A 230 g battery pack, 34 mm wide, rests on this floor inside a foam model aircraft, and two straps tie it down. Take the step at the front of the floor's recess as datum. The recess is 47 mm wide, with 4 mm corners in front; its side walls end 132 mm aft, and it has no rear wall. Its foam is open underneath over the middle 40 mm, from 81 to 109 mm aft, then has a 3 mm cross wall, then is open again. The pack reaches 93 mm aft, and its underside lies 4 mm above the foam, of which its hook-and-loop tape takes 2 mm. The straps, 15 × 1.2 mm, pass close by the pack's sides and under this piece, centred 23 and 69 mm aft. There the foam has a groove for each, 43 mm across the recess, 17 mm wide and 2 mm deep. A tight turn presses with 18 N, a launch pulls aft with 11 N. 5,000 a year.

Straps pulled tight would cut into bare foam, and tape would tear its surface off. A stiff plate spreads both loads into a large glue area. Between foam and tape there is room for 2 mm, and plywood of that thickness is light, stiff and takes glue well.

The plate is 46.2 mm wide and 110.2 mm long, with 0.4 mm of play at the walls. Its length is chosen so that the rear edge lands on the cross wall at 109 mm; the plate then bridges the opening under the pack's end instead of hanging over it.

Four slots, 18 × 2.4 mm with round ends, take the straps. They stand 17.6 mm to each side of the middle, so each strap runs straight down the pack's side, and 4.3 mm of wood remains outside them. Flat work like this needs no tool: it is laser cut, slots first while the sheet still holds the piece.

The part in build123d (millimetres):

```python
"""Tray. Plywood floor under the pack, with slots for the straps.
y runs aft from the aircraft's nose, which is 27 ahead of the recess's front step; z runs down from the plate's top face."""

from build123d import *

RIGHT, LEFT = 1, -1
SIDES = (RIGHT, LEFT)
BAY_W = 47
BAY_R = 4
TRAY_Y, TRAY_T, TRAY_PLAY = (27, 138), 2, 0.4
BATTERY = (34, 105, 31)
STRAP_Y = (50, 96)
STRAP_T = 1.2
STRAP_SLOT = (2.4, 17)


def middle(pair):
    return (pair[0] + pair[1]) / 2


def length(pair):
    return pair[1] - pair[0]


with BuildPart() as tray:
    with BuildSketch():
        with Locations((0, middle(TRAY_Y))):
            RectangleRounded(BAY_W - 2 * TRAY_PLAY, length(TRAY_Y) - 2 * TRAY_PLAY, BAY_R)
        with Locations(*[(side * (BATTERY[0] + STRAP_T) / 2, y) for side in SIDES for y in STRAP_Y]):
            SlotOverall(STRAP_SLOT[1] + 1, STRAP_SLOT[0], rotation=90, mode=Mode.SUBTRACT)
    extrude(amount=TRAY_T)

result = tray.part
```
